This plate closes the underside of a robot's base and keeps fingers and dirt away from the motor and wiring. It carries no load.

Take the joint axis as datum, x rearward. The base stands on two strips along its sides, and its underside between them lies 1 mm higher. In that underside is a recess, its floor 4.5 mm above the strips' faces, from x = -52.5 to 129 and 118 mm wide, with corner radii of 45 mm at the front and 11.5 mm at the rear. In its floor are six tapped M4 holes at x = 0, 58 and 116, y = ±53. The base stands on a flat pedestal, so nothing may reach below the strips' faces, screw heads included. It comes off for service of the motor. Indoors, dry; 1,000 a year.

Depth decides the thickness. An M4 button head is 2.2 mm high, and on 1.5 mm sheet the stack is 3.7 mm, which leaves 0.8 mm of the 4.5 mm between the recess floor and the pedestal. That does without countersinks, which sheet this thin can't hold.

With no load to carry, DC01 steel is enough. It is laser cut, because a flat blank with six holes doesn't repay a press tool at 1,000 a year, and zinc plated against rust.

The outline follows the recess with a 0.5 mm gap all round, so the plate drops in without fitting. The holes are 4.5 mm for M4, which takes up the spread between the cut holes and the tapped ones.

The part in CadQuery (millimetres):

```python
"""Bottom plate."""

import cadquery as cq

CLEARANCE = {3: 3.4, 4: 4.5, 5: 5.5, 6: 6.6, 8: 9}
THIN = 1.5


def both_sides(*points):
    return [(x, side * y) for x, y in points for side in (1, -1)]


BASE_FRONT = -58.5
BASE_REAR = 134
BASE_HALF = 64
BASE_CORNER = 50
BOTTOM_INSET = 5
BOTTOM_SCREWS = both_sides((0, 53), (58, 53), (116, 53))


def bottom_plate(inset):
    front, rear, half = BASE_FRONT + inset + 1, BASE_REAR - inset, BASE_HALF - inset
    return (
        cq.Workplane("XY")
        .moveTo((front + rear) / 2, 0)
        .rect(rear - front, 2 * half)
        .extrude(THIN)
        .edges("|Z and <X")
        .fillet(BASE_CORNER - inset)
        .edges("|Z and >X")
        .fillet(14 - inset / 2)
    )


plate = (
    bottom_plate(BOTTOM_INSET + 0.5)
    .pushPoints(BOTTOM_SCREWS)
    .circle(CLEARANCE[4] / 2)
    .cutBlind(THIN)
)

result = plate
```
